The robot's 12 kW diesel burns about 4 l/h and must run for 1.5 hours, with a reserve of half as much again. Design the upright walls of its tank, apart from the rear one: floor, lid and rear wall are flat sheets that will be cut to suit yours and welded on.

The space lies between engine and side door: 400 mm along the machine, 170 mm deep and 500 mm high, but the top 150 mm must stay free for filler and hoses. The floor sheet needs about 30 mm beyond the tank at both ends for its screws.

Fuel leaves toward the engine, through a round threaded boss of 31.75 mm outside diameter that is welded on. Water and dirt that settle must not reach it. The engine shakes the deck. Ten tanks a year.

Nine litres are needed. A tank 320 mm long, 110 mm deep and 300 mm high holds just under ten and leaves the screws and the filler their room.

I fold the front and both ends from one sheet, as a U. That removes two of the four upright seams, and with them two places for a leak. The two that remain lie at the rear, where a flat sheet closes the U. Its open edges are straight, so they are easy to TIG weld.

The sheet is 3 mm DC01. It folds cleanly to a 4 mm inside radius, welds without burning through, and is stiff enough on a shaking deck. The U is 297 mm high; the lid's thickness makes up the rest.

The 22 mm outlet hole sits in the middle of the long wall, 24 mm above the floor. Its lower edge leaves 13 mm, about 0.4 l, for water and dirt to settle.

The model, in build123d:

```python
"""Fuel tank shell. It stands on the floor sheet at z = 0, with its outlet toward the engine at -y and its open rear at +y. REAR and LEFT are the machine's."""

from build123d import *

SHEET = 3.04
SKIN_BEND = 4
UP = (0, 0, 1)
REAR = (1, 0, 0)
LEFT = (0, -1, 0)


def facing(at, z_dir, x_dir=None):
    """The place at a point, with the piece's z along z_dir."""
    return Plane(at, x_dir=x_dir or (UP if abs(z_dir[0]) > 0.9 else REAR), z_dir=z_dir).location


def folded(points, thick, radius, plane):
    """The section of a bent sheet whose middle runs through the points."""
    with BuildSketch(plane) as sketch:
        with BuildLine():
            FilletPolyline(*points, radius=radius + thick / 2)
        trace(line_width=thick)
    return sketch.sketch


FUEL_TANK = (320, 110, 300)
FUEL_OUTLET = (0, 24)
SMALL_PORT = 22
size = FUEL_TANK
outlet = FUEL_OUTLET
d = SMALL_PORT

x, y = (max(size[:2]) - SHEET) / 2, min(size[:2]) / 2
with BuildPart() as shell:
    extrude(folded([(-x, y), (-x, SHEET / 2 - y), (x, SHEET / 2 - y), (x, y)], SHEET, SKIN_BEND, Plane.XY), size[2] - SHEET, UP)
    with Locations(facing((outlet[0], -y, outlet[1]), LEFT)):
        Hole(d / 2, SHEET)

result = shell.part
```
